This closes the top of a drone's plug-in battery for good. Datum: z = 0 at the case's rim, x left, y astern.

- Case: ABS, 33.2 mm wide with 1.15 mm walls. Its front is at y = -15, with corners cut from (15.6, -15) to (16.6, -13.5). Its tail is rounded from (16.6, 58.5) through (13.2, 61.5) and (7, 62.8) to (0, 63.2).
- The cell lies between y = 2.7 and 57.7, its top at z = -1.55. It may swell into that space.
- The case's front is open for |x| < 13.2 at the rim, narrowing to 12.9 at its foot, z = -5.3. A power socket fills x = -12 to 0 up to z = -0.3. A USB socket at x = 7.5 reaches z = -2.2. No finger or coin should get in above it.
- The pack slides into a tunnel with its roof at z = 1.45. A channel there, 2 mm wide about x = 12.2, is 1.5 mm higher. The pack must not go in upside down.
- 100,000 a year.

The lid must never come off a lithium cell, so it is welded to the case. For that I make it of ABS, as a 1.15 mm moulded plate with the case's outline. That leaves 0.3 mm under the tunnel's roof. A flat underside on a flat rim would have nothing to start an ultrasonic weld, so the joint would be patchy and couldn't be trusted to stay shut. So the lid has a pointed ridge underneath, 0.3 mm high and 0.6 mm wide at its root, along the middle of the case's rim everywhere but across the open front. Its section of 0.1 mm², spread over the 1.15 mm rim, melts to a film less than 0.1 mm thick. That lifts the lid a little, and 0.2 of the 0.3 mm under the tunnel's roof remain.

Short ribs underneath find the case's walls before welding: one at each side near the front, and one at the tail. They go 1.2 mm deep and stay ahead of the cell and behind it, so all of the room for swelling remains. The side ribs start at y = -13.1, so that the case's front corners stop the lid after 0.2 mm when it slides ahead. If they started at y = -12, it could slide 1.3 mm, and the ridge would miss the rim at front and tail.

On top, a key 1.2 mm wide and 1.5 mm high runs nearly the full length at x = 12.2. It fits the tunnel's channel one way up only.

At the front, an apron hangs down 1.9 mm from x = 0.1 to 12.5 and closes the gap above the USB socket. It stops beside the power socket, which nearly fills its own height. At 2.2 mm the apron's edge would lie right on the USB socket, with no play, and a socket that sits slightly high would hold the lid off the rim. The slit that 1.9 mm leaves is 0.3 mm high, or 0.4 mm with the weld's film, and lets in no finger or coin. The leading top edge has a 0.35 mm chamfer to help the pack in.

The model, in build123d:

```python
"""Battery lid. Its underside is z = 0."""

import math
from itertools import accumulate
from build123d import *

WALL = 1.2
RIB = 1.2
PACK_WALL = 1.15
DRAFT = 1.0
SLIGHT = 0.5
GAP = 0.1  # between pieces that only lie beside each other
LEAD_IN = 0.35  # chamfer on the leading top edge
CORNER = "corner"  # marks a kink in a smooth outline
TAIL = [(13.2, 61.5), (7, 62.8), (0, 63.2)]
PACK_X = 16.6
PACK_FRONT = -15
PACK_H = 15.7
PACK_LEAD = 1
PACK_PLAN = [(0, PACK_FRONT), (PACK_X - PACK_LEAD, PACK_FRONT, CORNER), (PACK_X, PACK_FRONT + 1.5 * PACK_LEAD, CORNER), (PACK_X, 58.5, CORNER), *TAIL]
KEY_X, KEY_W, KEY_H = 12.2, 1.2, 1.5  # the rib on the lid, which refuses the pack upside down
CHARGER_Z = 9.6
CHARGER_T = 0.8
BLADES_X = -6
BLADES_W = 12
USB_H, USB_PLAY = 3.1, 0.3  # the USB socket's height on its board, and the apron's room above it
RIDGE_W, RIDGE_H, RIDGE_TIP = 0.6, 0.3, 0.05  # the ridge that starts the weld: its width at the root, height, and width at the tip
OPEN_X = 13.2  # half the width of the case's open front, at the rim


def lean(height, angle=DRAFT):
    return height * math.tan(math.radians(angle))


def rectangle(x0, x1, y0, y1, r=0):
    (x0, x1), (y0, y1) = sorted((x0, x1)), sorted((y0, y1))
    return [(x0, y0, r), (x1, y0, r), (x1, y1, r), (x0, y1, r)]


def inward(before, here, after):
    """The mitred unit step to the left of a path."""
    a, b = ((Vector(*q[:2]) - Vector(*p[:2])).normalized() for p, q in ((before, here), (here, after)))
    return Vector(-a.Y - b.Y, a.X + b.X) / (1 + a.dot(b))


def polygon(points, z=0, inset=0, plane=Plane.XY):
    """A closed wire through points (x, y) or (x, y, corner radius), drawn in by inset."""
    if sum(p[0] * q[1] - q[0] * p[1] for p, q in zip(points, [*points[1:], points[0]])) < 0:
        points = points[::-1]
    trios = list(zip([points[-1], *points], points, [*points[1:], points[0]]))
    corners = [Vector(p[0], p[1], z) + inward(o, p, q) * inset for o, p, q in trios]
    edges, ends = [], []
    for k, p in enumerate(points):
        c = corners[k]
        a, b = (corners[k - 1] - c).normalized(), (corners[(k + 1) % len(points)] - c).normalized()
        if len(p) > 2 and p[2]:
            r, half = max(p[2] - math.copysign(1, b.cross(a).Z) * inset, 0.2), math.radians(a.get_angle(b)) / 2
            ends.append((c + a * r / math.tan(half), c + b * r / math.tan(half)))
            edges.append([Edge.make_three_point_arc(ends[-1][0], c + (a + b).normalized() * (r / math.sin(half) - r), ends[-1][1])])
        else:
            ends.append((c, c))
            edges.append([])
    return plane * Wire([e for k in range(len(points)) for e in (*edges[k], Edge.make_line(ends[k][1], ends[(k + 1) % len(points)][0]))])


def contour(half, z, inset=0):
    """A smooth outline, mirrored about x = 0 and broken at its corners. z and inset are numbers, or functions of a point of the plan."""
    points = [*half, *((-p[0], *p[1:]) for p in reversed(half[1:-1]))]
    first = next(k for k, p in enumerate(points) if CORNER in p)
    points = points[first:] + points[:first]
    value = lambda v, p: v((abs(p[0]), *p[1:])) if callable(v) else v
    spots = [Vector(p[0], p[1], value(z, p)) + inward(o, p, q) * value(inset, p) for o, p, q in zip([points[-1], *points], points, [*points[1:], points[0]])]
    kinks = [k for k, p in enumerate(points) if CORNER in p] + [len(points)]
    points, spots, edges = points + points[:1], spots + spots[:1], []
    for a, b in zip(kinks, kinks[1:]):
        run = points[a:b + 1]
        if b - a == 1 or len({p[1] for p in run}) == 1:
            edges.append(Edge.make_line(spots[a], spots[b]))
        else:
            edges.append(Edge.make_spline(spots[a:b + 1], parameters=[0, *accumulate(math.dist(p[:2], q[:2]) for p, q in zip(run, run[1:]))]))
    return Wire(edges)


def skin(*wires):
    return Solid.make_loft(list(wires), ruled=True)


def block(points, root, tip, draft=0.0, inset=0, plane=Plane.XY):
    """A polygon drawn out from the level root to the level tip, narrowing by its draft."""
    way = 1 if tip > root else -1
    face = Face(polygon([(p[0], way * p[1], *p[2:]) for p in points], 0, inset))
    solid = Solid.extrude_taper(face, (0, 0, abs(tip - root)), draft) if draft else Solid.extrude(face, (0, 0, abs(tip - root)))
    return plane.location * Location((0, 0, root), (0 if way > 0 else 180, 0, 0)) * solid


def rib(a, b, root, tip, t=RIB, plane=Plane.XY):
    """A drafted rib from a to b, t thick at its tip."""
    side = inward(a, ((a[0] + b[0]) / 2, (a[1] + b[1]) / 2), b) * t / 2
    corners = [(p[0] + s * side.X, p[1] + s * side.Y) for p, s in ((a, -1), (b, -1), (b, 1), (a, 1))]
    return block(corners, root, tip, SLIGHT, -lean(abs(tip - root), SLIGHT), plane)


def pair(solid):
    return [solid, solid.mirror(Plane.YZ)]


low = CHARGER_Z + CHARGER_T - PACK_H
with BuildPart() as lid:
    add(skin(contour(PACK_PLAN, 0), contour(PACK_PLAN, PACK_WALL, 0.02)))
    chamfer(lid.faces().sort_by(Axis.Z)[-1].edges().sort_by(Axis.Y)[0], LEAD_IN)
    add(block(rectangle(KEY_X - KEY_W / 2, KEY_X + KEY_W / 2, PACK_FRONT + 2, 60.2), PACK_WALL, PACK_WALL + KEY_H))
    # the ridge that melts into the middle of the case's rim; it leaves out the open front
    outer, inner = (skin(contour(PACK_PLAN, -RIDGE_H, PACK_WALL / 2 + s * RIDGE_TIP / 2), contour(PACK_PLAN, 0, PACK_WALL / 2 + s * RIDGE_W / 2)) for s in (-1, 1))
    add(outer - inner - block(rectangle(-OPEN_X - GAP, OPEN_X + GAP, PACK_FRONT - 1, PACK_FRONT + 2), -1, 1))
    # ribs that find the case's walls for welding, ahead of the cell and behind it
    x = PACK_X - PACK_WALL - 0.7
    add([*pair(rib((x, PACK_FRONT + 1.9), (x, 0.5), 0, -1.2)), rib((-5, 61), (5, 61), 0, -1.2)])
    # the apron that closes the front above the USB socket
    y = PACK_FRONT + GAP + WALL / 2
    add(rib((BLADES_X + BLADES_W / 2 + GAP, y), (12.5, y), 0, low + USB_H + USB_PLAY))

result = lid.part
```
